- Job: left end plate of a floor robot's swinging brush deck. It carries the deck's pivot, and a crank pushes on it to raise the deck.
- Datum: pivot centre, as (rearward, up) in mm. The floor is 80 below.
- Pivot: plain bush, 10 outside, 3 long.
- Brush chamber's end: M4 threads at (46.5, -56.5), (131.5, -65.5), (121, -16).
- Roller: axis (89, -48), 64 over the bristles. It is drawn out sideways through this plate.
- Roller's end cap: two M4 hand screws at (44, -44) and (134, -44), driven from outside.
- Crank pin: 6 diameter, centre (-44.9, 12.5) with the deck level. It presses down, 120 N at most.
- Swing: 18 degrees up. At 4 degrees down the plate must stop against the chassis, a flat face 32 above the pivot.
- Room: 4.2 between chamber and hanger.
- Indoor dust; 1,500 a year.

Everything here lies in one plane within 4.2 mm, so this is a flat 3 mm plate in S235, laser-cut, tumbled and zinc plated. It matches the bush's length and leaves 1.2 mm to the hanger.

The roller passes through a 68 mm hole, 2 mm clear all round, which opens downward through a 54 mm gap. The lower edge is 8 mm off the floor with the deck level.

Ahead of the pivot a nose reaches 10 mm past the crank pin's centre, with its top edge touching the pin from below. At 120 N, 19 mm from a section 21 mm deep, the stress is 2,280 / 220 = 10 MPa.

Above the nose stands a horn. Its top edge is cut 4 degrees off level, so it meets the chassis flat when the deck hangs at its lowest, and the crank is spared that load.

The pivot hole is reamed to 10 mm for the bush. The cap's two holes are 5.4 mm for pressed-in M4 nuts, since 3 mm of steel is little thread for screws undone by hand again and again.

CAD program (CadQuery, mm):

```python
"""Lever plate. Its nose reaches under the crank pin.

The origin is on the floor under the middle of the robot, with +x to its left, +y rearward and +z up. The pivot's centre lies at y = -137, z = 80, and the plate's inner face at x = 157.
"""

from math import cos, radians, sin
import cadquery as cq

BASE_Z = 112
HEAVY = 3
LIFT_AXIS = 26
CRANK_R = 20
CRANK_PIN = 6
ROLLER_Y = -48
ROLLER_Z = 32
ROLLER_X = -145
ROLLER_L = 300
BRISTLE_R = 32
DECK_X = (ROLLER_X - 2, ROLLER_X + ROLLER_L + 2)  # inner faces of the side plates
PIVOT_Y, PIVOT_Z, DECK_SWING = -137, 80, (-4, 18)  # follows a hollow of 4.5 down to its stops, or lifts the bristles 30
HORN = (-26, -14)
DECK_LIFT_Y, DECK_CRANK = -163, 19
CHAMBER_Z = 10
CHAMBER_LUG = 9
MOUTH_Z, PLATE_Z = 19, 8  # lower edges of the chamber's front and of the side plates
CHAMBER_PORTS = [(ROLLER_Y - 42.5, MOUTH_Z + CHAMBER_LUG / 2), (ROLLER_Y + 42.5, CHAMBER_Z + CHAMBER_LUG / 2), (ROLLER_Y + 32, 64)]
CAP_SCREWS = [(ROLLER_Y + y, 36) for y in (-45, 45)]
M4 = 4.5
CLINCH = {3: 4.2, 4: 5.4, 5: 6.4}  # holes for self-clinching nuts and standoffs

CRANK_PIN_Y = DECK_LIFT_Y - CRANK_R * cos(radians(DECK_CRANK))
CRANK_PIN_Z = BASE_Z - LIFT_AXIS + CRANK_R * sin(radians(DECK_CRANK))
ROLLER = (ROLLER_Y, ROLLER_Z)
PIVOT = (PIVOT_Y, PIVOT_Z)


def under_base(y):
    """The point of the deck that meets the base plate at y from the pivot, when the deck hangs on its stops."""
    z, a = BASE_Z - PIVOT_Z, radians(-DECK_SWING[0])
    return PIVOT_Y + y * cos(a) - z * sin(a), PIVOT_Z + y * sin(a) + z * cos(a)


PLATE_OUTLINE = [(ROLLER_Y - 52, PLATE_Z, 5), (ROLLER_Y + 45, PLATE_Z, 4), (ROLLER_Y + 53, PLATE_Z + 6, 4), (ROLLER_Y + 53, 56, 5), (ROLLER_Y + 38, 71, 5), (PIVOT_Y, PIVOT_Z + 15, 10),
                 (*under_base(HORN[1]), 2), (*under_base(HORN[0]), 2)]

tip, top = CRANK_PIN_Y - 10, CRANK_PIN_Z - CRANK_PIN / 2
corners = PLATE_OUTLINE + [(PIVOT_Y - 26, top, 4), (tip, top, 2), (tip, top - 12, 4), (PIVOT_Y - 5, PIVOT_Z - 18, 20)]

# Sketch in (y, z), facing +x.
face = cq.Workplane("YZ", origin=(DECK_X[1], 0, 0))
plate = face.polyline([c[:2] for c in corners]).close().extrude(HEAVY)
for y, z, r in corners:
    plate = plate.edges(cq.selectors.NearestToPointSelector((DECK_X[1] + HEAVY / 2, y, z))).fillet(r)

plate = (
    plate.copyWorkplane(face)
    .pushPoints([ROLLER]).circle(BRISTLE_R + 2).cutBlind(HEAVY)  # the roller comes out here
    .pushPoints([(ROLLER_Y, 0)]).rect(54, 26).cutBlind(HEAVY)
)
for points, d in (([PIVOT], 10), (CHAMBER_PORTS, M4), (CAP_SCREWS, CLINCH[4])):
    plate = plate.pushPoints(points).circle(d / 2).cutBlind(HEAVY)

result = plate
```
